This part closes the bottom and back of a ward robot's welded hull; 20 are needed a year. Measured from its underside, rear face and centreline, the side walls' outer faces lie 117 mm out, with track rails flat against them that cover the floor's side edges from 40 mm ahead to the front, the front wall meets it 320.5 mm ahead, and a deck rests at 187 mm height and needs support along the back. It carries a 2.45 kg battery on M4 screws 86 mm either side, 282 mm ahead, an electronics tray on M4 self-clinching standoffs (7.1 mm body) 84 mm either side, 101 and 233 mm ahead, and an M4 earth stud on the centreline, 32 mm ahead. The back takes two 20 mm sockets (29 mm left and 16 mm right, 105 mm up), an 8 mm charging socket (70 mm right, 95 mm up), a 6.35 mm aerial (95 mm left, 95 mm up) and a 45.4 x 26.4 mm voltmeter (58 mm left, 145 mm up). Warm air must leave here. Floors are wet-mopped.

The pan has to join three walls, hold the battery and take every rear connector. I cut it from 1.5 mm 5052-H32, which folds and welds well, and coat it with the finished hull. The earth stud and a 12 mm circle round it on the inside are masked, because paint there would insulate the earth terminal.

Floor and back are one sheet, so no weld runs along the low rear edge where mop water collects. A second fold makes a 22 mm lip at the top, which supports the deck and stiffens the back. Both bends have a 2 mm inside radius.

The sheet is 234 mm wide, flush with the walls' outer faces, so the side seams are welded from outside. Along the floor the beads are then ground flush, or the track rails would not lie flat. All openings are cut in the flat. Nine slots, 30 x 4 mm, sit high in the back, where warm air gathers and mop water does not reach.

CAD program (build123d, mm):

```python
"""Floor pan. Ahead is -y and left is +x; the underside is at z = 30 and the rear face at y = 150."""

from build123d import *

CUT = Mode.SUBTRACT
SHEET, BEND_R, DECK_T = 1.5, 2, 1
HULL_W, FLOOR_Z, DECK_Z = 234, 30, 218
STEP_Y, REAR_Y = -172, 150
LIP = 22
HULL_X, HULL_TOP, FLOOR_TOP = HULL_W / 2, DECK_Z - DECK_T, FLOOR_Z + SHEET
JACK_AT, METER_AT, AERIAL_AT, VENTS_AT = (-70, 125), (58, 175), (95, 125), (-50, 180)  # rear wall, x and z
OUTLET_AT = (29, 135)
LOOP_AT = (-16, 135)
SOCKET_D = 20
METER_HOLE = (45.6, 26.6)
VENT_L, VENT_W, VENT_PITCH = 30, 4, 12
STANDOFF_HOLE = {3: 4.2, 4: 7.1}
BATTERY_Y = -132
STRAP_SCREWS = [(86, 0), (-86, 0)]
TRAY_Y = -17
TRAY_SCREWS = [(x, y) for x in (84, -84) for y in (-66, 66)]
EARTH_AT = (0, 118)


def shifted(spots, by):
    return [(x + by[0], y + by[1]) for x, y in spots]


def post(d, zs, spots=((0, 0),), mode=Mode.ADD):
    with Locations(*[(x, y, sum(zs) / 2) for x, y in spots]):
        Cylinder(d / 2, abs(zs[1] - zs[0]), mode=mode)


def outline(points, plane=Plane.XZ):
    """A polygon; a third number rounds that corner."""
    with BuildSketch(plane) as sketch:
        Polygon(*[p[:2] for p in points], align=None)
        for p in points:
            if len(p) > 2:
                fillet(sketch.vertices().sort_by_distance(p[:2])[0], p[2])
    return sketch.sketch


def faces_of_bend(points, t, r):
    """Both faces of a bent sheet, with their radii; the metal lies left of the points."""
    path = [Vector(p) for p in points]
    lefts = [(b - a).normalized().rotate(Axis.Z, 90) for a, b in zip(path, path[1:])]
    near, far = [], []
    for p, a, b in zip(path, [lefts[0], *lefts], [*lefts, lefts[-1]]):
        q, turn = p + (a + b) * t / (1 + a.dot(b)), a.cross(b).Z
        radii = [(), ()] if abs(turn) < 1e-6 else [(r + t,), (r,)] if turn > 0 else [(r,), (r + t,)]
        near.append((p.X, p.Y, *radii[0]))
        far.append((q.X, q.Y, *radii[1]))
    return near, far


def bent(points, plane, t=SHEET, r=BEND_R):
    near, far = faces_of_bend(points, t, r)
    return outline(near + far[::-1], plane)


def on_rear(at):
    return Plane((at[0], REAR_Y, at[1]), x_dir=(1, 0, 0), z_dir=(0, 1, 0))


PAN_LINE = [(STEP_Y + SHEET, FLOOR_Z), (REAR_Y, FLOOR_Z), (REAR_Y, HULL_TOP), (REAR_Y - LIP, HULL_TOP)]

with BuildPart() as pan:
    extrude(bent(PAN_LINE, Plane.YZ), HULL_X, both=True)
    post(STANDOFF_HOLE[4], (FLOOR_Z, FLOOR_TOP), shifted(TRAY_SCREWS, (0, TRAY_Y)), CUT)
    post(4.5, (FLOOR_Z, FLOOR_TOP), shifted(STRAP_SCREWS, (0, BATTERY_Y)), CUT)
    post(4, (FLOOR_Z, FLOOR_TOP), [EARTH_AT], CUT)
    for at, d in ((OUTLET_AT, SOCKET_D + 0.4), (LOOP_AT, SOCKET_D + 0.4), (JACK_AT, 8.4), (AERIAL_AT, 6.6)):
        with Locations(on_rear(at)):
            post(d, (0, -SHEET), mode=CUT)
    with BuildSketch(on_rear(METER_AT)):
        Rectangle(*METER_HOLE)
    with BuildSketch(on_rear(VENTS_AT)):
        with GridLocations(VENT_PITCH, 0, 9, 1):
            SlotOverall(VENT_L, VENT_W, rotation=90)
    extrude(amount=-SHEET, mode=CUT)

result = pan.part
```
